In each arm of a small quadcopter one piece must hold a motor square to the rotor it drives, 2,000,000 a year. From the rotor axis, z up from the arm's underside (mm), the 7 x 16.5 motor lies along x at z 5.6 with its face at x -10.2 and a 4.24 pinion ahead of it; the crown gear is 8.05 in radius with its back at z 9.35, and its 3.9 journal runs in a bush 6 across and 3 long at z 9.8 to 12.8. A lid closes the gear's space from below at z 1.7, with an 8.34 radius spigot and two 2.8 wide tabs that catch at z 5.5, y ±8.6; the arm allows 9.4 radius and has a ceiling at z 12.4 beyond radius 7.8 and a 7.2 hole above. Along the motor the arm is open from z 0.9 to 10.3, and two ribs under its roof, at x -16 and -21.2, are hollowed to 4.43 radius about the motor's axis to cradle the piece. Thrust is 0.35 N upward, tooth force 0.7 N, and the motor runs warm.

Gear mesh depends on the crown gear's height over the motor's axis, so both seats are in one moulding. PA6 keeps its hold round a warm motor and lets the lid's tabs snap in.

A cup 18.3 mm across, with a 0.75 mm wall, surrounds the gear. A sleeve of 8.8 mm runs back from it along the motor. The sleeve's bore is cleared to 7.12 mm, and four crush ribs stand in to 6.8 mm, so the press fit does not depend on a tight moulded bore.

The upper bush sits in a similar ribbed seat, pressed up against the neck. Thrust pushes it further home, and the cup's top edge passes the load to the arm's ceiling. The 7 mm neck centres the carrier in the arm's hole.

Holes through the sleeve cool the motor, and six in the roof save weight. The motor's seat and the two catch windows need side cores.

The part in CadQuery (millimetres):

```python
"""Gear carrier."""

import math
import cadquery as cq

DRAFT = 1
LEAN, PIN_LEAN = math.tan(math.radians(DRAFT)), math.tan(math.radians(0.6))
CRUSH = 0.1  # how far the ribs of a press seat stand into what they hold
ARM_H = 11.2
MOTOR_D = 7
MOTOR_X, MOTOR_Z = -10.2, 5.6
MODULE = 0.4
PINION_TEETH = 8
PINION_SHIFT = 0.3
PINION_D = MODULE * (PINION_TEETH + 2 + 2 * PINION_SHIFT)
CUP_R, CUP_WALL, CUP_Z, SLEEVE_D, SLEEVE_END = 9.15, 0.75, (1.7, 12.4), 8.8, -24
NECK_D, NECK_TOP, COLLAR_D, COLLAR_TOP = 7, 14, 7.8, 13.3
JOURNAL_D = 3.9
TOP_BUSH, TOP_BUSH_Z = (6, 3, 4), 9.8
LID_TAB_W = 2.8
LID_CATCH_Z = 5.5


def post(root, tip, d, lean=LEAN):
    """A boss, or the pin that cores a hole: d across at its tip, drafted toward its root."""
    height = abs(tip - root)
    base, up = cq.Vector(0, 0, root), cq.Vector(0, 0, tip - root)
    if lean:
        solid = cq.Solid.makeCone(d / 2 + height * lean, d / 2, height, base, up)
    else:
        solid = cq.Solid.makeCylinder(d / 2, height, base, up)
    return cq.Workplane(obj=solid)


def press_seat(d, depth, ribs):
    """The core of a seat that is open at z = 0: clear all round but for its crush ribs, each with a lead-in"""
    rib = turned([(0, 0.1), (0.15, 0.1), (0.5, 0.7), (0.5, depth + 1), (0, depth + 1)]).translate((d / 2 - CRUSH + 0.5, 0, 0))
    core = post(0, depth, d + 0.12, PIN_LEAN)
    for k in range(ribs):
        core = core.cut(rib.rotate((0, 0, 0), (0, 0, 1), 360 * k / ribs))
    return core


def turned(profile):
    """An (r, z) profile revolved about z."""
    return cq.Workplane("XZ").polyline(profile).close().revolve(360, (0, 0, 0), (0, 1, 0))


def motor_bore():
    """The motor's seat and the way for its pinion; a side core forms them."""
    depth = MOTOR_X - SLEEVE_END
    core = (
        press_seat(MOTOR_D, depth, 4)
        .union(post(depth, -CUP_R + CUP_WALL + 0.9 - SLEEVE_END, PINION_D + 1))
        .union(post(-20, 0, MOTOR_D + 0.6, 0))
    )
    return core.rotate((0, 0, 0), (0, 1, 0), 90).translate((SLEEVE_END, 0, MOTOR_Z))


def catch_windows():
    """One bar across the cup opens the windows on both flanks."""
    return (
        cq.Workplane("XY", origin=(0, 0, LID_CATCH_Z - 0.05))
        .rect(LID_TAB_W + 0.4, 2 * (CUP_R + 20))
        .extrude(1.45)
    )


def cup_room():
    r = CUP_R - CUP_WALL
    return turned([(0, 0), (r + 0.02, 0), (r - 0.2, CUP_Z[1] - CUP_WALL), (0, CUP_Z[1] - CUP_WALL)])


def make_gear_carrier():
    carrier = turned([
        (0, CUP_Z[0]), (CUP_R - 0.06, CUP_Z[0]), (CUP_R, MOTOR_Z), (CUP_R - 0.12, CUP_Z[1] - 0.5),
        (CUP_R - 0.6, CUP_Z[1]), (COLLAR_D / 2, CUP_Z[1]), (COLLAR_D / 2 - 0.02, COLLAR_TOP),
        (NECK_D / 2, COLLAR_TOP), (NECK_D / 2 - 0.02, NECK_TOP), (0, NECK_TOP),
    ])
    sleeve = (
        cq.Workplane("YZ", origin=(SLEEVE_END, 0, MOTOR_Z))
        .circle(SLEEVE_D / 2)
        .extrude(-SLEEVE_END - 6)
    )
    carrier = (
        carrier.union(sleeve)
        .cut(post(0, CUP_Z[0], 2 * CUP_R + 0.1, 0))
        .cut(cup_room())
        .union(post(CUP_Z[1] - 0.4, TOP_BUSH_Z + 0.2, COLLAR_D))
        .cut(press_seat(TOP_BUSH[0], TOP_BUSH[1] - 0.2, 6).translate((0, 0, TOP_BUSH_Z + 0.2)))
        .cut(post(TOP_BUSH_Z + 1, NECK_TOP + 1, JOURNAL_D + 0.5, 0))
        .cut(motor_bore())
        .cut(catch_windows())
    )
    sleeve_holes = (
        cq.Workplane("XY")
        .pushPoints([(x, side * 2.1) for x in (-13, -17, -21) for side in (1, -1)])
        .circle(0.7)
        .extrude(ARM_H)
    )
    # lightening holes in the roof
    roof_holes = (
        cq.Workplane("XY", origin=(0, 0, CUP_Z[1]))
        .polarArray(6.1, 30, 360, 6)
        .circle(1.6)
        .extrude(-CUP_WALL)
    )
    return carrier.cut(sleeve_holes).cut(roof_holes)


result = make_gear_carrier()
```
